- Terminal box on top of a brake magnet. Datum: the centre of the magnet's flat, x along it, y to the rear, z up.
- Flat: 100 x 31.7; four M4 threads at 34 x 14; M4 earth screw with lug at y = -4, on bare metal; coil leads through 8 mm grommets at x = ±26; gasket groove on an 82 x 25 line.
- Terminal strip: 72 x 18, centred at y = 13, underside at z = 10 so that wires pass beneath; two 2.9 mm tapping screws 56 apart.
- A PG11 gland (18.6 mm thread) at each end, at z = 18.
- Lid: 100 x 70, corners R6, underside at z = 36.1, four M4 x 8 screws at 88 x 58, opened for service. Sponge gasket 3 thick, squeezed to 2.1.
- 110 V; flat at 85 °C; flame-retardant; IP54 wanted.
- 3,000 a year.

Heat from below and 110 V inside call for flame-retardant PA6 with 30% glass. The box is injection moulded with 3 mm walls and 1 degree of draft; slides form the two 19 mm gland holes.

The lid is opened for service, so its screws run in brass M4 inserts moulded into corner towers. The towers are cored from below by tapered holes 9 mm wide and 25 deep, which keeps the plastic even and leaves 3 mm under each insert.

The rim is at 34 mm. Corner pads stand 2.1 mm above it and stop the lid, so the gasket cannot be crushed.

The floor lies on the magnet's flat. A slot of 22 x 11 mm lets the earth lug sit on bare metal. Two posts 7 mm high carry the strip and leave the space beneath for wires. Their 2.4 mm screw holes stop 1.5 mm above the underside, so the floor stays closed there.

CAD program (FreeCAD, mm):

```python
"""Junction box."""

from math import radians, sqrt, tan
import FreeCAD as App
import Part
from FreeCAD import Vector

LEAD_X = 26
LEAD_D = 8
BOX_L, BOX_W, BOX_H, BOX_R, DRAFT = 100, 70, 34, 6, 1
LID_SCREWS = (88, 58)
GLAND_Z = 18
GLAND_HOLE = 19
WALL, TOWER_R, PAD_R = 3, 7.5, 4.5
SQUEEZED_T = 2.1
SCREW_HOLE = 4.5
INSERT_D = 5.5
INSERT_L = 8
CORE_D = 9
CORE_L = 25
ROOM_R = 1.5
FLOOR_R = 0.8
BOX_SCREWS, EARTH_Y, EARTH_WINDOW = (34, 14), -4, (22, 11)
STRIP_Y, STRIP_SCREWS, POST_D, POST_H, POST_HOLE = 13, 56, 6, 7, 2.4


def grid(pitch_x, pitch_y, z=0):
    """Four points, centred on the Z axis."""
    return [Vector(i * pitch_x / 2, j * pitch_y / 2, z) for i in (-1, 1) for j in (-1, 1)]


def rounded(points, z):
    """A closed wire through square corners, each given as x, y and radius."""
    arcs = []
    for i, (x, y, radius) in enumerate(points):
        corner = Vector(x, y, z)
        before = points[i - 1]
        after = points[(i + 1) % len(points)]
        u = (Vector(before[0], before[1], z) - corner).normalize()
        v = (Vector(after[0], after[1], z) - corner).normalize()
        middle = corner + (u + v) * (radius * (1 - 1 / sqrt(2)))
        arcs.append((corner + u * radius, middle, corner + v * radius))
    edges = []
    for arc, following in zip(arcs, arcs[1:] + arcs[:1]):
        edges.append(Part.Arc(*arc).toShape())
        edges.append(Part.LineSegment(arc[2], following[0]).toShape())
    return Part.Wire(edges)


def rounded_rect(length, width, radius, z):
    x, y = length / 2, width / 2
    return rounded([(x, -y, radius), (x, y, radius), (-x, y, radius), (-x, -y, radius)], z)


def corners(radius):
    """Pitches of the 30 mm corner squares, each reaching that far inward from its screw."""
    return [pitch + 30 - 2 * radius for pitch in LID_SCREWS]


def outline(depth=0):
    """The outside of the box, that deep below the rim."""
    inset = depth * tan(radians(DRAFT))
    return rounded_rect(BOX_L - 2 * inset, BOX_W - 2 * inset, BOX_R - inset, BOX_H - depth)


def room(tower, depth=0):
    """The inside of the box between the corner towers, that deep below the rim."""
    inset = depth * tan(radians(DRAFT))
    x = BOX_L / 2 - WALL - inset
    y = BOX_W / 2 - WALL - inset
    u, v = [pitch / 2 - 15 for pitch in corners(tower + inset)]
    t = tower + inset
    r = ROOM_R - inset
    return rounded(
        [
            (x, -v, r), (x, v, r), (u, v, t),
            (u, y, r), (-u, y, r), (-u, v, t),
            (-x, v, r), (-x, -v, r), (-u, -v, t),
            (-u, -y, r), (u, -y, r), (u, -v, t),
        ],
        BOX_H - depth,
    )


def insert_room(knurl=0.02):
    radius = INSERT_D / 2 + knurl
    waist = 1.5 - 2 * knurl
    base = Vector(0, 0, -0.6 * INSERT_L - waist / 2)
    groove = Part.makeCylinder(radius + 0.3, waist, base).cut(
        Part.makeCylinder(radius - 0.3, waist, base)
    )
    length = INSERT_L + knurl
    return Part.makeCylinder(radius, length, Vector(0, 0, -length)).cut(groove)


box = Part.makeLoft([outline(), outline(BOX_H)], True, True)

room_depth = BOX_H - WALL
box = box.cut(Part.makeLoft([room(TOWER_R), room(TOWER_R, room_depth)], True, True))
box = box.makeFillet(FLOOR_R, [e for e in box.Edges if abs(e.CenterOfMass.z - WALL) < 0.1])

# pads that limit the gasket's squeeze
pad = Part.Face(rounded_rect(30, 30, PAD_R, BOX_H)).extrude(Vector(0, 0, SQUEEZED_T))
rim = Part.Face(outline()).extrude(Vector(0, 0, SQUEEZED_T))
box = box.fuse([pad.translated(p).common(rim) for p in grid(*corners(PAD_R))])

# cored towers
core = Part.makeCone(CORE_D / 2, CORE_D / 2 - CORE_L * tan(radians(DRAFT)), CORE_L)
box = box.cut(
    [
        core.translated(p)
        for p in grid(BOX_L - 2 * WALL - CORE_D + 1, BOX_W - 2 * WALL - CORE_D + 1)
    ]
)
insert_hole = insert_room()
box = box.cut([insert_hole.translated(p) for p in grid(*LID_SCREWS, BOX_H + SQUEEZED_T)])

strip = [Vector(-STRIP_SCREWS / 2, STRIP_Y, WALL), Vector(STRIP_SCREWS / 2, STRIP_Y, WALL)]
post = Part.makeCone(POST_D / 2, POST_D / 2 - POST_H * tan(radians(DRAFT)), POST_H)
box = box.fuse([post.translated(p) for p in strip])
post_hole = Part.makeCylinder(POST_HOLE / 2, POST_H + 1.5, Vector(0, 0, -1.5))
box = box.cut([post_hole.translated(p) for p in strip])

holes = [Part.makeCylinder(SCREW_HOLE / 2, WALL, p) for p in grid(*BOX_SCREWS)]
holes += [Part.makeCylinder(LEAD_D / 2, WALL, Vector(x, 0, 0)) for x in (-LEAD_X, LEAD_X)]
r = EARTH_WINDOW[1] / 2
x = EARTH_WINDOW[0] / 2 - r
window = Part.Wire(
    [
        Part.LineSegment(Vector(-x, EARTH_Y - r, 0), Vector(x, EARTH_Y - r, 0)).toShape(),
        Part.Arc(
            Vector(x, EARTH_Y - r, 0), Vector(x + r, EARTH_Y, 0), Vector(x, EARTH_Y + r, 0)
        ).toShape(),
        Part.LineSegment(Vector(x, EARTH_Y + r, 0), Vector(-x, EARTH_Y + r, 0)).toShape(),
        Part.Arc(
            Vector(-x, EARTH_Y + r, 0), Vector(-x - r, EARTH_Y, 0), Vector(-x, EARTH_Y - r, 0)
        ).toShape(),
    ]
)
holes.append(Part.Face(window).extrude(Vector(0, 0, WALL)))
box = box.cut(holes)
box = box.cut(
    Part.makeCylinder(GLAND_HOLE / 2, 2 * BOX_L, Vector(-BOX_L, 0, GLAND_Z), Vector(1, 0, 0))
)

result = box.removeSplitter()
Part.show(result)
```
